Cables rise through a robot's turning column plate. They are laid in sideways, along a 50 mm wide slot that is open at the plate's rear edge. Once they are in, something must bar the way out.

Measured from the column's axis, rearward and to each side:

- the slot's entry lies between 25 mm left and 25 mm right, and the plate ends 272 mm back on the centre line;
- the cables stand less than 224 mm back, and that part must stay open;
- a flat recess, at least 4 mm deep, runs from 224 mm back to the rear edge and 57 mm to each side, with 8 mm radii in its front corners;
- two M6 threads are 243 mm back, 42 mm left and right;
- a hand may lean on the middle with 200 N;
- it must come off for cable changes, in a workshop that may be wet;
- 1,500 a year.

Only a bridge over the slot is needed, not a lid over all of it. I make it a flat strip, 34 mm front to back and 110 mm across, centred on the two threads. It lies from 226 to 260 mm back, which leaves the cables' opening free and 2 mm to the recess's front edge. At each end it has 2 mm as well.

With gaps that small, a square corner would foul the 8 mm radii of the recess, so the strip's corners are rounded to 8 mm too.

Mild steel sheet of 3 mm sits below the plate's surface. Leaning on it gives 200 x 50 / 4 = 2,500 N mm over a section modulus of 34 x 3² / 6 = 51 mm³, or 49 MPa, which S235 carries easily. Two 6.6 mm holes take the screws, 17 mm outside the slot's edges.

Laser cutting makes outline and holes together, and paint protects it.

The part in FreeCAD (millimetres):

```python
"""Slot cover."""

import FreeCAD as App
import Part
from FreeCAD import Vector

M6_CLEARANCE = 6.6
SLOT_COVER = (-243, 0, 34, 110, 3)
SLOT_BOLTS = [(-243, -42), (-243, 42)]

x, y, length, width, thick = SLOT_COVER
cover = Part.makeBox(length, width, thick, Vector(x - length / 2, y - width / 2, 0))
corners = [e for e in cover.Edges if e.BoundBox.ZLength > thick / 2]
cover = cover.makeFillet(8, corners)

for bx, by in SLOT_BOLTS:
    cover = cover.cut(Part.makeCylinder(M6_CLEARANCE / 2, thick + 2, Vector(bx, by, -1)))

result = cover
Part.show(result)
```
